A drone's propeller blade is moulded in glass-filled nylon. Its root and neck are so thick that a single shot risks voids. Design the inner body that the blade is moulded over.

- Datum: the pivot's centre; x along the blade, z up.
- Bronze bush at the pivot: 10 mm across and 8 mm high, with a middle flange 22 × 2 mm that has six 4 mm holes on a 15.6 mm circle, the first on the x axis.
- Finished root: a disc 26 mm across and 8 mm thick.
- Finished neck, as x: leading edge y, z; trailing edge y, z; thickness. 14: -13.5, 0; 13.5, -1; 7.4. 24: -16, 1; 18, -5; 6.4. 34: -18.5, 1.8; 24, -8; 5.2. 46: -21, 2.5; 31, -11.5; 4.5. Halfway between the edges, the neck's middle bows up from the straight line between them by 0, 0.3, 1.1 and 2.3 mm in turn.
- The blade pulls with 2.7 kN and bends upward; both shots must act as one.
- 6,000 a year.

To fuse with the blade, this is moulded in the same glass-filled nylon. Its job is to split the thickness, so that neither shot is heavy enough to leave voids.

Round the bush it is a disc 4 mm thick, half the root's 8 mm, which leaves 2 mm for the skin on each face. The bush's flange lies in its middle under 1 mm of nylon a side, and nylon fills the six holes and locks it. The disc is 23.8 mm across, so the skin also closes round its rim.

From the disc a tongue runs out to x = 42 along the middle of the twisting neck. It thins from about 3.6 to 1.2 mm as the blade does. Where the neck is thickest, that leaves 1.9 mm of skin a side at x = 14, and at x = 34 still 1.8 mm. Fading out in this way, it makes no sudden step inside the neck where the blade bends.

CAD program (FreeCAD, mm):

```python
"""Root core."""

import math
import FreeCAD as App
import Part
from FreeCAD import Vector

DRAFT = 1
SLOPE = math.tan(math.radians(DRAFT))
ROOT_T = 8
BLADE = ((2, -12.4, 0, 12.4, 0, 7.6), (14, -13.5, 0, 13.5, -1, 7.4), (24, -16, 1, 18, -5, 6.4),
         (34, -18.5, 1.8, 24, -8, 5.2), (46, -21, 2.5, 31, -11.5, 4.5), (58, -23, 3.2, 38.5, -15, 4.4),
         (72, -24.5, 3.8, 45, -17.5, 4.4), (90, -25.2, 4.2, 46.5, -15.7, 4.3), (115, -25, 4.1, 44.5, -12.8, 4.3),
         (150, -24, 3.6, 39, -8.9, 4.1), (200, -22.5, 2.4, 31, -6.3, 3.5), (250, -21, 1.2, 24.5, -4.9, 3.1),
         (300, -18.5, 0.2, 18.5, -4.3, 2.5), (330, -17, -0.5, 15.5, -4.3, 2.1), (338, -16.5, -0.8, 15, -4.4, 2),
         (342, -14.5, -1.8, 15, -4.8, 2), (346, -8, -4.3, 15.7, -6.5, 1.9), (356.5, 11, -13, 20, -13.6, 1.5))
CAMBER = 0.045
NECK = (14, 50)
CORE = ((6, 0.17, 0.8, 3.5), (14, 0.15, 0.8, 3.6), (20, 0.15, 0.78, 3.1), (27, 0.15, 0.7, 2.3), (34, 0.17, 0.58, 1.6), (42, 0.2, 0.5, 1.2))
CORE_D, CORE_T = 23.8, 4
BUSH_D, BUSH_FLANGE_D, BUSH_FLANGE_T, BUSH_KEYS, BUSH_KEY_D, BUSH_KEY_R = 10, 22, 2, 6, 4, 7.8
Y = Vector(0, 1, 0)
Z = Vector(0, 0, 1)


def polar(r, degrees):
    return r * math.cos(math.radians(degrees)), r * math.sin(math.radians(degrees))


def blade_row(x):
    """The blade's sizes at any station, on curves that never overshoot the listed rows."""
    def rate(k, i):
        return (BLADE[k + 1][i] - BLADE[k][i]) / (BLADE[k + 1][0] - BLADE[k][0])
    def slope(k, i):
        a, b = rate(max(k - 1, 0), i), rate(min(k, len(BLADE) - 2), i)
        return 2 * a * b / (a + b) if a * b > 0 else 0
    k = max(j for j in range(len(BLADE) - 1) if BLADE[j][0] <= x)
    h = BLADE[k + 1][0] - BLADE[k][0]
    t = (x - BLADE[k][0]) / h
    return [(1 + 2 * t) * (1 - t) ** 2 * BLADE[k][i] + t * (1 - t) ** 2 * h * slope(k, i)
            + t * t * (3 - 2 * t) * BLADE[k + 1][i] + t * t * (t - 1) * h * slope(k + 1, i) for i in range(1, 6)]


def wing_share(x):
    share = min(max((x - NECK[0]) / (NECK[1] - NECK[0]), 0), 1)
    return share * share * (3 - 2 * share)


def mean_line(x, s):
    """Midway between back and face, at that share of the chord from the nose."""
    y0, z0, y1, z1, _ = blade_row(x)
    camber = wing_share(x) * CAMBER * math.hypot(y1 - y0, z1 - z0)
    return Vector(x, y0 + s * (y1 - y0), z0 + s * (z1 - z0) + camber * 4 * s * (1 - s))


def make_root_bush():
    """The blade's core is moulded round it and through its flange. It turns on a 7 mm steel sleeve at the pivot, and passes on both the blade's pull and its flap moment."""
    hub = Part.makeCylinder(BUSH_D / 2, ROOT_T, Vector(0, 0, -ROOT_T / 2))
    flange = Part.makeCylinder(BUSH_FLANGE_D / 2, BUSH_FLANGE_T, Vector(0, 0, -BUSH_FLANGE_T / 2))
    holes = [Part.makeCylinder(BUSH_KEY_D / 2, BUSH_FLANGE_T + 1,
                               Vector(*polar(BUSH_KEY_R, k * 360 / BUSH_KEYS), -BUSH_FLANGE_T / 2 - 0.5))
             for k in range(BUSH_KEYS)]
    return hub.fuse(flange).cut(holes)


def core_spine(x, first, last, thick):
    """Across the core: its leading edge, three points on the blade's mean line, and its trailing edge."""
    middle = [mean_line(x, s) for s in (first, (first + last) / 2, last)]
    return [middle[0] - Y * (thick / 4), *middle, middle[-1] + Y * (thick / 4)]


def make_root_core():
    """The first shot, round the bush. The second shot fuses on it, so the neck is solid although neither is thick enough to leave voids."""
    def section(row):
        nose, *middle, tail = core_spine(*row)
        half = Z * (row[-1] / 2)
        return Part.makePolygon([nose, *[p + half for p in middle], tail, *[p - half for p in reversed(middle)], nose])
    r, lean = CORE_D / 2, CORE_T / 2 * SLOPE
    lower = Part.makeCone(r - lean, r, CORE_T / 2, Vector(0, 0, -CORE_T / 2))
    upper = Part.makeCone(r, r - lean, CORE_T / 2)
    neck = Part.makeLoft([section(row) for row in CORE], True, True)
    return lower.fuse(upper).fuse(neck).cut(make_root_bush())


result = make_root_core()
Part.show(result)
```
